- Needed: 1,000 a year of the last link of a robot arm. The wrist-pitch drive turns it, and it holds the tool-roll drive.
- Datum: the crossing of pitch axis (x) and roll axis (z).
- Pitch side: a 44 mm output flange seats at x = 38 with six M3 screws and a 4 mm dowel on a 35 mm circle. Its 50 mm gear fills x = 11 to 32.5, and the flange x = 33 to 38; the neighbouring drum is 56 mm across and ends at x = 11.
- Tool side: the drive enters at z = 142 and reaches 73 mm in. It is 50.2 mm across at the front ring, 50 at the housing and 48 at the circuit board. Six lugs 3.5 mm deep, one a 6 mm wide key and the others 5 mm wide, and five radial M2 threads, 3.3 mm inside, hold it under a 5 mm spring band.
- A 52 mm tool flange turns just ahead of the mouth.
- A 4.1 mm cable joins the drives.
- Load: 5 kg at z = 185; 19 N m peak about either axis.
- Smooth outside, wiped down.

The pitch drive's gear and the whole roll drive must vanish inside one smooth body with a cable passage round the corner. That calls for a hollow casting: investment cast A356-T6, machined at the two mouths.

The tool end is the tight place. I make it 54 mm across, which leaves 1.9 mm round the 50.2 mm ring and 1.4 mm under the band's groove. The peak torque gives 19,000 / (2π × 25.8² × 1.4) = 3 MPa of shear there, or about 5 with the notches and screw holes taken off. The hardest spot is the flank of the key's notch, which has 2.7 × 1.4 + 0.8 × 1.9 = 5.3 mm² of wall. If the key carried the whole torque alone, it would press there with 19,000 / (25.8 × 5.3) = 139 MPa. A356-T6 yields at about 200 MPa and the five screws take a share, so the thin rim is acceptable.

The bore steps down with the drive, from 50.2 to 50, 48.8 and 47.6 mm, because the link also narrows toward its neck. One bore right through would thin the wall there for nothing.

On the pitch side, the ledge for the flange screws runs on into the domed end wall, so no narrow gap is left behind it to core. A 9 mm slot in the ledge lets the cable out toward the neck.

CAD program (FreeCAD, mm):

```python
"""Wrist link. J5 is the wrist-pitch drive, and J6 the tool-roll drive."""

import math
import FreeCAD as App
import Part
from FreeCAD import Vector

WRIST_DRUM_END = 11
WRIST_TUBE_END = 142
SEAM = 0.5
FOREARM_R = 28
TOOL_LINK_R = 27  # not 25, which leaves no wall round the gear ring
BAND_WIDTH, BAND_THICK, BAND_GROOVE = 5, 0.5, 5.3  # the seam ring that hides the radial screws
BAND_LIP = 0.8  # keeps it on the link's end
RADIAL_SCREW_SETBACK, HEAD_SUNK = BAND_LIP + BAND_WIDTH / 2, 0.1  # from the link's end, and under the seam ring
RIM_EDGE = 0.2  # the break on both sides of a seam, which leaves the lip 0.6 of land
LINE_WIDTH, LINE_DEEP = 0.6, 0.3  # the faint lines where a drum runs into its neck


def Row(x_in, z_in,  # its end on the side of the drum and the slanted face
        x_out, z_out,  # its end on the link's back
        half,  # half width in Y
        wall,
        widest=0.5,  # where it is widest, from the inner end
        full_in=2,  # 2 is an ellipse, 3 a full curve
        full_out=2,
        ridge=0):  # slope at the crease along the back
    """A control section of a link. X is the pitch axis and Z runs along the link; the section stands on a line in the XZ plane."""
    return x_in, z_in, x_out, z_out, half, wall, widest, full_in, full_out, ridge


def drum(r, wall, *stations):
    """Sections of a cylinder about X, each by its x on the inner and on the outer side."""
    return tuple(Row(a, r, b, -r, r, wall) for a, b in stations)


def tube(r, wall, *stations):
    """Sections of a cylinder about Z, each by its z on the inner and on the outer side."""
    return tuple(Row(-r, a, r, b, r, wall) for a, b in stations)


WRIST_ROWS = (
    *drum(FOREARM_R, 3.5, (WRIST_DRUM_END + SEAM,) * 2, (16, 22), (22, 34), (27, 44)),
    Row(29, 30, 56, -12, FOREARM_R, 3, 0.45, 2.8, 2.1, 0.2),
    Row(28, 33, 60, 16, FOREARM_R, 3, 0.35, 2.9, 2.2, 0.25),
    Row(22, 42, 53, 45, 26.5, 3, 0.35, 2.8, 2.2, 0.25),
    Row(5, 53, 39, 70, 25.5, 3, 0.4, 2.3, 2.1, 0.2),
    Row(-22, 61, 29, 84, TOOL_LINK_R, 3, ridge=0.05),  # fuller, for a wall round the driver of J6
    *tube(TOOL_LINK_R, 3, (68, 93), (76, 102), (112, 125), (WRIST_TUBE_END,) * 2))
SECTIONS_A_ROW, SECTION_POINTS = 3, 24
CORE_PRINT = 12  # how far the hollow runs on past each mouth
PITCH = {2: 0.4, 2.5: 0.45, 3: 0.5, 4: 0.7, 5: 0.8}
CLEARANCE = {2: 2.4, 2.5: 2.9, 3: 3.4, 4: 4.5, 5: 5.5, 6: 6.6}  # ISO 273, medium
CAP_HEAD = {2: (3.8, 1.5), 3: (5.5, 2.5), 4: (7, 3), 5: (8.5, 4)}  # ISO 4762: head, key
TORX_HEAD, HEAD_PLAY = {2: (3.8, 0.3), 2.5: (4.7, 0.4), 3: (5.5, 0.4)}, 0.2  # ISO 14581: head and its rim; its play in the countersink
SEAT_PLAY = 0.02
EDGE = 0.3  # lead-in chamfer, and edge break
RING_PROUD = 0.5  # the output bearing's inner ring, over the outer one
FRONT_WALL = 5.5
COVER_SPIGOT = 1.5
WINDING_ROOM = 0.8
NOTCH_WIDTHS, LUG_HIGH = (6, *[5.5] * 5), 3.5  # a drive's shoulder; the first lug is its key as well
BOARD_THICK = 1.6
BOARD_MARGIN = 2.5
FLANGE_SCREW_SUNK = 3.2
FLANGE_SCREW = 8
FLANGE_SEAT = 2
DOWEL_D = 4
DOWEL_ANGLE = 180
DOWEL_HOLE = 5.5
LEDGE_TO_DOME, LEDGE_LAND, CABLE_SLOT = 25, 4, 9
LEDGE_INSET, LEDGE_EDGE = 1.8, 1.5  # its rim lies in the wall; radius of cast edges
SKIRT_PLAY = 1.2  # of the driven link round the gear
NOSE_WIDTH = 5
NOSE_D = 50.2

# The hollow drive of J5 and J6. Z points to the output, and z = 0 is the circular spline's face toward the motor.
OD = 50  # circular spline, bearing and housings
BOLTS = 6
CUP_LENGTH = 12.5
BEARING_WIDTH = 9
FLANGE_D, FLANGE_THICK, FLANGE_CIRCLE = 44, 5, 35
FLANGE_ANGLES = tuple(range(30, 360, 60))
STACK = 12
WINDING = 2  # height of the end windings
COVER_FLANGE = 2
PILLAR = 14
BOARD_D = 48
RADIAL_SCREW = 2  # thread
PILLAR_CIRCLE = BOARD_D - 2 * BOARD_MARGIN
FLANGE_GRIP = FLANGE_THICK - FLANGE_SCREW_SUNK
Z_BEARING_FRONT = CUP_LENGTH + BEARING_WIDTH
Z_OUTPUT = Z_BEARING_FRONT + RING_PROUD
Z_LEDGE = Z_OUTPUT + FLANGE_THICK
Z_STACK = -FRONT_WALL - WINDING_ROOM - WINDING
Z_LEADS = Z_STACK - STACK - WINDING
Z_COVER = Z_LEADS - 0.7
Z_HOUSING_END = Z_COVER - COVER_SPIGOT
Z_BRAKE = Z_HOUSING_END - COVER_FLANGE
Z_BOARD = Z_BRAKE - PILLAR
Z_NOSE = Z_BEARING_FRONT + NOSE_WIDTH  # J6 lies wholly inside the wrist link, which ends here

ORIGIN, X_AXIS, Y_AXIS, Z_AXIS = Vector(0, 0, 0), Vector(1, 0, 0), Vector(0, 1, 0), Vector(0, 0, 1)
J5_CUP = App.Placement(Vector(WRIST_DRUM_END, 0, 0), App.Rotation(Vector(1, 0, 1), 180))  # its z along X, its x toward the neck
# the radial screws of J6 lie between those of its nose ring
J6_MOUTH = App.Placement(Vector(0, 0, WRIST_TUBE_END), App.Rotation(Z_AXIS, 180 / BOLTS))
OVER = App.Placement(ORIGIN, App.Rotation(X_AXIS, 180))
OUTWARD = App.Placement(ORIGIN, App.Rotation(Y_AXIS, 90))


def turned(*corners):
    """A turned piece from its corners (diameter, z); a third number chamfers that corner."""
    points = [Vector(c[0] / 2, 0, c[1]) for c in corners]
    outline = []
    for k, (corner, point) in enumerate(zip(corners, points)):
        neighbours = points[k - 1], points[(k + 1) % len(points)]
        outline += [point + (n - point).normalize() * corner[2] for n in neighbours] if len(corner) > 2 else [point]
    face = Part.Face(Part.makePolygon(outline + outline[:1]))
    return face.revolve(ORIGIN, Z_AXIS, 360)


def circle_of(diameter, count, z=0, start=0):
    """Places on a bolt circle, facing +Z; count may be the angles themselves."""
    angles = count if isinstance(count, tuple) else [start + 360 * k / count for k in range(count)]
    return [App.Placement(ORIGIN, App.Rotation(Z_AXIS, a)) * App.Placement(Vector(diameter / 2, 0, z), App.Rotation())
            for a in angles]


def placed(shape, place):
    return shape.transformed(place.toMatrix())


def radial_places(diameter):
    """The radial screws under a seam ring, facing outward; the first place on their circle stays empty."""
    return [place * OUTWARD for place in circle_of(diameter, BOLTS, -RADIAL_SCREW_SETBACK)[1:]]


def notches():
    """The lugs' notches, between the radial screws; the key lets a drive in one way only."""
    r = NOSE_D / 2 - 1
    length = TOOL_LINK_R - NOSE_D / 2 + 3
    boxes = []
    for k, width in enumerate(NOTCH_WIDTHS):
        box = Part.makeBox(length, width, 2 * LUG_HIGH, Vector(r, -width / 2, -LUG_HIGH))
        boxes.append(box.rotated(ORIGIN, Z_AXIS, 180 / BOLTS + 360 * k / len(NOTCH_WIDTHS)))
    return boxes


def thread_depth(thread, engaged):
    return engaged + 1.5 * PITCH[thread] + 0.05


def drill_depth(thread, engaged):
    return thread_depth(thread, engaged) + 2 * PITCH[thread]


def tapped_hole(thread, engaged):
    """A blind tapped hole down from z = 0, for a screw that goes in so far."""
    core, tapped, drilled = thread - PITCH[thread], thread_depth(thread, engaged), drill_depth(thread, engaged)
    return turned((0, 0), (thread, 0), (thread, -tapped), (core, -tapped), (core, -drilled), (0, -drilled - 0.18 * core))


def inset(rows):
    """The rows of the hollow: each end of a row moves in by its wall, square to the link's outline."""
    sides = []
    for column, way in ((0, 1), (2, -1)):
        points = [Vector(row[column], row[column + 1], 0) for row in rows]
        normals = [(b - a).normalize().cross(Vector(0, 0, way)) for a, b in zip(points, points[1:])]
        mitres = [a + b for a, b in zip(normals[:1] + normals, normals + normals[-1:])]
        moved = [p + m * (2 * row[5] / m.dot(m)) for p, m, row in zip(points, mitres, rows)]
        moved[0] = moved[0] + (points[0] - points[1]).normalize() * CORE_PRINT  # the hollow runs out of both mouths
        moved[-1] = moved[-1] + (points[-1] - points[-2]).normalize() * CORE_PRINT
        sides.append(moved)
    return tuple(Row(a.x, a.y, b.x, b.y, row[4] - row[5], *row[5:]) for a, b, row in zip(*sides, rows))


def faired(rows):
    """Close sections on the cubic B-spline that has the rows as its control points."""
    net = [[2 * a - b for a, b in zip(rows[0], rows[1])], *rows, [2 * a - b for a, b in zip(rows[-1], rows[-2])]]
    sections = []
    for span in range(len(rows) - 1):
        for t in (step / SECTIONS_A_ROW for step in range(SECTIONS_A_ROW)):
            weights = (1 - t) ** 3, 3 * t ** 3 - 6 * t * t + 4, -3 * t ** 3 + 3 * t * t + 3 * t + 1, t ** 3
            sections.append(Row(*(sum(w * v for w, v in zip(weights, column)) / 6 for column in zip(*net[span:span + 4]))))
    return [*sections, rows[-1]]


def spline(points, first, last):
    """The cubic spline through the points, one unit of parameter apart, with these derivatives at its ends."""
    n = len(points) - 1
    slopes = [first] + [(points[k + 1] - points[k - 1]) * 0.5 for k in range(1, n)] + [last]
    for _ in range(30):  # each pass leaves about a quarter of the error
        for k in range(1, n):
            slopes[k] = ((points[k + 1] - points[k - 1]) * 3 - slopes[k - 1] - slopes[k + 1]) * 0.25
    after = [p + s * (1 / 3) for p, s in zip(points, slopes)]
    before = [p - s * (1 / 3) for p, s in zip(points, slopes)]
    poles = [points[0], after[0], *(after[k] * 2 - before[k + 1] for k in range(1, n)), before[n], points[n]]
    curve = Part.BSplineCurve()
    curve.buildFromPolesMultsKnots(poles, [4] + [1] * (n - 1) + [4], [float(k) for k in range(n + 1)], False, 3)
    return curve


def outline(row):
    """One section of a link, closed at its back."""
    x_in, z_in, x_out, z_out, half, _, widest, full_in, full_out, ridge = row
    inner, outer = Vector(x_in, 0, z_in), Vector(x_out, 0, z_out)
    middle, side = inner + (outer - inner) * widest, Vector(0, half, 0)
    step, points = 2 * math.pi / SECTION_POINTS, []
    for k in range(SECTION_POINTS + 1):
        c, s = math.cos(k * step), math.sin(k * step)
        full, depth = (full_out, outer - middle) if c > 0 else (full_in, middle - inner)
        reach = (abs(c) ** full + abs(s) ** full) ** (-1 / full) / (1 + ridge * abs(s) * max(c, 0) ** 2)
        points.append(middle + (depth * c + side * s) * reach)
    crease = (outer - middle) * ridge
    return Part.Wire([spline(points, (side - crease) * step, (side + crease) * step).toShape()])


def skin(rows):
    """Lofted with its crease in the YZ plane, and turned back."""
    sections = [outline(row).rotated(ORIGIN, Z_AXIS, 90) for row in faired(rows)]
    return Part.makeLoft(sections, True, False, False, 8).rotated(ORIGIN, Z_AXIS, -90)


def ledge():
    """The cast ring in a driven link to which the output flange is screwed, open toward the neck for the cable."""
    bore = FLANGE_CIRCLE / 2 - LEDGE_LAND
    z, high = Z_LEDGE - FLANGE_SEAT - 1, FLANGE_SEAT + 1 + LEDGE_TO_DOME
    ring = Part.makeCylinder(FOREARM_R - LEDGE_INSET, high, Vector(0, 0, z))
    ring = ring.cut(Part.makeCylinder(bore, high, Vector(0, 0, z)))
    ring = ring.cut(Part.makeBox(2 * FOREARM_R, CABLE_SLOT, high, Vector(0, -CABLE_SLOT / 2, z)))
    return ring.makeFillet(LEDGE_EDGE, ring.Edges)


def rim_break(r, z, outward):
    """What the chamfer mill takes off the outside of a mouth."""
    step, outside = outward * RIM_EDGE, 2 * (r + RIM_EDGE)
    return turned((2 * r - 4 * RIM_EDGE, z + step), (outside, z + step), (outside, z - 2 * step))


def cup_cut():
    """What is machined out of a driven link: the skirt round the gear, its rim, the flange's seat, its threads and its dowel hole."""
    skirt, floor = OD + SKIRT_PLAY, Z_LEDGE - FLANGE_SEAT
    room = turned((0, 0), (skirt + 2 * (EDGE + SEAM), 0), (skirt, SEAM + EDGE), (skirt, floor), (FLANGE_D, floor, EDGE),
                  (FLANGE_D, Z_LEDGE), (0, Z_LEDGE))
    thread = tapped_hole(3, FLANGE_SCREW - FLANGE_GRIP)
    threads = [placed(thread, place * OVER) for place in circle_of(FLANGE_CIRCLE, FLANGE_ANGLES, Z_LEDGE)]
    dowel = Part.makeCylinder((DOWEL_D + SEAT_PLAY) / 2, DOWEL_HOLE)
    dowels = [placed(dowel, place) for place in circle_of(FLANGE_CIRCLE, 1, Z_LEDGE, DOWEL_ANGLE)]
    return room.multiFuse([rim_break(FOREARM_R, SEAM, -1), *threads, *dowels])


def seat_steps():
    """Diameter and depth of each step of the bore of J6. It narrows round its board and screws, where the link narrows too."""
    board = BOARD_THICK + 0.4 - Z_BOARD
    return [(NOSE_D, Z_NOSE), (OD, Z_NOSE - Z_BRAKE + 4), (BOARD_D + 0.8, Z_NOSE + board),
            (PILLAR_CIRCLE + CAP_HEAD[2][0] + 0.8, Z_NOSE + board + 2.2)]


def seat_cut():
    """What is machined out of a link that holds a drive: its bore, its rim, the seam ring's groove, the lugs' notches and the radial holes."""
    corners, top = [(0, EDGE), (NOSE_D + 4 * EDGE, EDGE)], -EDGE
    for diameter, depth in seat_steps():
        corners += [(diameter, top), (diameter, -depth)]
        top = -depth
    bore = turned(*corners, (0, top))
    groove, outside = 2 * (TOOL_LINK_R - BAND_THICK), 2 * TOOL_LINK_R + 2
    band = turned((groove, -BAND_LIP - BAND_GROOVE), (outside, -BAND_LIP - BAND_GROOVE), (outside, -BAND_LIP), (groove, -BAND_LIP))
    hole = torx_hole(RADIAL_SCREW, TOOL_LINK_R - OD / 2)
    holes = [placed(hole, place) for place in radial_places(groove - 2 * HEAD_SUNK)]
    return bore.multiFuse([rim_break(TOOL_LINK_R, 0, 1), band, *notches(), *holes])


def torx_hole(thread, depth):
    """For a screw whose top lies at z = 0."""
    (head, rim), hole = TORX_HEAD[thread], CLEARANCE[thread]
    return turned((0, 0.2), (head + HEAD_PLAY, 0.2), (head + HEAD_PLAY, HEAD_PLAY / 2 - rim), (hole, (hole - head) / 2 - rim),
                  (hole, -depth), (0, -depth))


def faint_line(row, start):
    """A shallow groove along one section of the skin, from z = start on."""
    inner, outer = Vector(row[0], 0, row[1]), Vector(row[2], 0, row[3])
    along = (outer - inner).normalize()

    def grown(by):
        a, b = inner - along * by, outer + along * by
        return Part.Face(outline(Row(a.x, a.z, b.x, b.z, row[4] + by, *row[5:])))

    ring = grown(1).cut(grown(-LINE_DEEP)).Faces[0]
    way = along.cross(Y_AXIS) * (LINE_WIDTH / 2)
    groove = ring.extrude(way).fuse(ring.extrude(way * -1))
    return groove.common(Part.makeBox(200, 200, 200, Vector(-100, -100, start)))


def lined_skin(rows):
    return skin(rows).cut(faint_line(faired(rows)[7], -20))


def cored_room(rows):
    """The hollow of a link as it is cast."""
    return skin(inset(rows)).cut(placed(ledge(), J5_CUP))


shell = lined_skin(WRIST_ROWS)
shell = shell.cut(cored_room(WRIST_ROWS))
shell = shell.cut(placed(cup_cut(), J5_CUP))
shell = shell.cut(placed(seat_cut(), J6_MOUTH))

result = shell
Part.show(result)
```
